- Soft bumper round the motor and arm end of a racing quadcopter, for its two clockwise rotors. 600 a year.
- Datum: underside of the arm, on the motor's axis.
- Arm: 2.5 mm thick, 8.5 mm wide; its end is 15.6 mm across with 7.5 mm corner radii.
- Motor: 14.4 mm diameter, base at 3.5 mm, turning bell from 7.4 mm up. Its three wires leave over the arm.
- Four M2 x 7 cap screws, heads 3.8 mm, on a 9 mm circle at 45° to the arm. They come from below through this piece and the arm, and must fill threads from 3.5 to 5.5 mm.
- The propeller's lowest point is at 16.5 mm.
- A hand may press down on the rim with 20 N.
- The workshop can't print soft plastics.

A bumper has to be soft, and soft plastic can't be printed here, so this is a TPU moulding.

It is a cup that the motor screws clamp under the arm. The screws set the floor: 7 - 5.5 = 1.5 mm. One head that took all 20 N would shear the floor at 20 / (π x 3.8 x 1.5) = 1.1 MPa; how far the rim bends is to be tested.

The bore is 16.6 mm at the floor, about 0.4 mm clear of the arm end and 1.2 mm clear of the bell. The wall is 2 mm thick and leans by 1° for release. At 13.5 mm overall, the rim stays 4.5 mm below the propeller.

A 10.4 mm slot lets the arm in. Above it a wider gap, open at the top, lets the motor drop in with its wires attached. The slot's flanks lean by 3°, because the mould's halves shut along them. The gap lies off centre, which makes the guard handed. Three flared windows pierce the wall.

The part in build123d (millimetres):

```python
"""Guard CW. +x points out along the arm; z = 0 is the guard's underside, 1.5 mm below the underside of the arm."""

import math
from build123d import *

M2_CLEAR = 2.2
MOTOR_PCD, MOTOR_CLEAR = 9, 4.2                          # 11xx motor face: 4 x M2 on a 9 mm circle
GUARD_D, GUARD_ID, GUARD_H, GUARD_FLOOR, GUARD_FOOT, GUARD_EDGE = 21, 16.6, 13.5, 1.5, 1.2, 0.6
GUARD_WINDOW_W, GUARD_WINDOW_H, GUARD_WINDOW_Z, GUARD_FLARE = 5.6, 2.6, 5.5, 0.6
GUARD_OPEN, GUARD_GAP, GUARD_BEVEL = (139, 250), 10.4, 2.6
GUARD_DRAFT = 1                                          # with upright walls
GUARD_OPEN_DRAFT = 3                                     # the mould's halves shut along the flanks of the opening


def polar(radius, angle):
    return radius * math.cos(math.radians(angle)), radius * math.sin(math.radians(angle))


def outline(corners):
    """A face through corners (x, y, radius)."""
    points, bends = [Vector(x, y) for x, y, _ in corners], []
    for k, (point, (_, _, radius)) in enumerate(zip(points, corners)):
        back, ahead = ((points[(k + step) % len(points)] - point).normalized() for step in (-1, 1))
        half = math.radians(back.get_angle(ahead)) / 2
        leg = radius / math.tan(half)
        bends.append((point + back * leg, point + (back + ahead).normalized() * (radius / math.sin(half) - radius), point + ahead * leg))
    with BuildSketch(mode=Mode.PRIVATE) as face:
        with BuildLine():
            for bend, following, (_, _, radius) in zip(bends, bends[1:] + bends[:1], corners):
                if radius:
                    ThreePointArc(*bend)
                Line(bend[2], following[0])
        make_face()
    return face.sketch


def turned(profile):
    """A round body from its (radius, z) profile."""
    with BuildPart(mode=Mode.PRIVATE) as body:
        with BuildSketch(Plane.XZ):
            with BuildLine():
                Polyline(profile, close=True)
            make_face()
        revolve(axis=Axis.Z)
    return body.part


MOTOR_HOLES = [polar(MOTOR_PCD / 2, 45 + 90 * k) for k in range(4)]
GUARD_SILL = GUARD_WINDOW_Z - GUARD_WINDOW_H / 2 - GUARD_FLARE
GUARD_WINDOWS = (-90, 0, 90)


def guard_radius(diameter, rise):
    """Of a wall that has this diameter at rise 0; both walls open upward by their draft."""
    return diameter / 2 + rise * math.tan(math.radians(GUARD_DRAFT))


def guard_window(turn):
    """A flared window; the trailing one runs out into the opening beside the arm."""
    inner, outer = GUARD_ID / 2 - 1.5, GUARD_D / 2 + 0.2
    with BuildPart() as window:
        for radius, flare in ((inner, 0), (outer, GUARD_FLARE)):
            run_out = GUARD_WINDOW_W / 4 * (turn < 0)
            with BuildSketch(Plane.YZ.rotated((0, 0, turn)).offset(radius)):
                with Locations((-run_out, GUARD_WINDOW_Z)):
                    RectangleRounded(GUARD_WINDOW_W + 2 * (flare + run_out), GUARD_WINDOW_H + 2 * flare, 0.6 + flare)
        loft()
    return window.part


def guard_opening():
    """The way for the arm, and the wider gap above it whose ends are bevelled at the top."""
    gap = outline([(0, 0, 0), *((*polar(GUARD_D, angle), 0) for angle in GUARD_OPEN)])
    with BuildPart() as opening:
        with BuildSketch(Plane.XY.offset(GUARD_FLOOR)):
            Rectangle(GUARD_D, GUARD_GAP, align=(Align.MAX, Align.CENTER))
        extrude(amount=GUARD_H, taper=-GUARD_OPEN_DRAFT)
        with BuildSketch(Plane.XY.offset(GUARD_SILL)):
            add(gap)
        extrude(amount=GUARD_H, taper=-GUARD_OPEN_DRAFT)
        for end, way in zip(GUARD_OPEN, (-1, 1)):
            with BuildSketch(Plane.YZ.rotated((0, 0, end)).offset(GUARD_ID / 2 - 2)):
                with BuildLine():
                    Polyline((-way, GUARD_H - GUARD_BEVEL - 1), (way * (GUARD_BEVEL + 1), GUARD_H + 1), (-way, GUARD_H + 1), close=True)
                make_face()
            extrude(amount=GUARD_D / 2, dir=(*polar(1, end), 0))
    return opening.part


outer, inner, foot = GUARD_D / 2, GUARD_ID / 2, guard_radius(GUARD_D, GUARD_FOOT - GUARD_H)
cup = turned([(0, 0), (foot - GUARD_FOOT, 0), (foot, GUARD_FOOT), (outer, GUARD_H), (guard_radius(GUARD_ID, GUARD_H - GUARD_FLOOR), GUARD_H), (inner, GUARD_FLOOR), (0, GUARD_FLOOR)])
cuts = [guard_opening(), *(guard_window(turn) for turn in GUARD_WINDOWS)]
with BuildPart() as guard:
    add(cup)
    fillet(guard.edges().group_by(Axis.Z)[-1], GUARD_EDGE)
    add(cuts, mode=Mode.SUBTRACT)
    with Locations(MOTOR_HOLES):
        Hole(M2_CLEAR / 2)
    Hole(MOTOR_CLEAR / 2)

result = guard.part
```
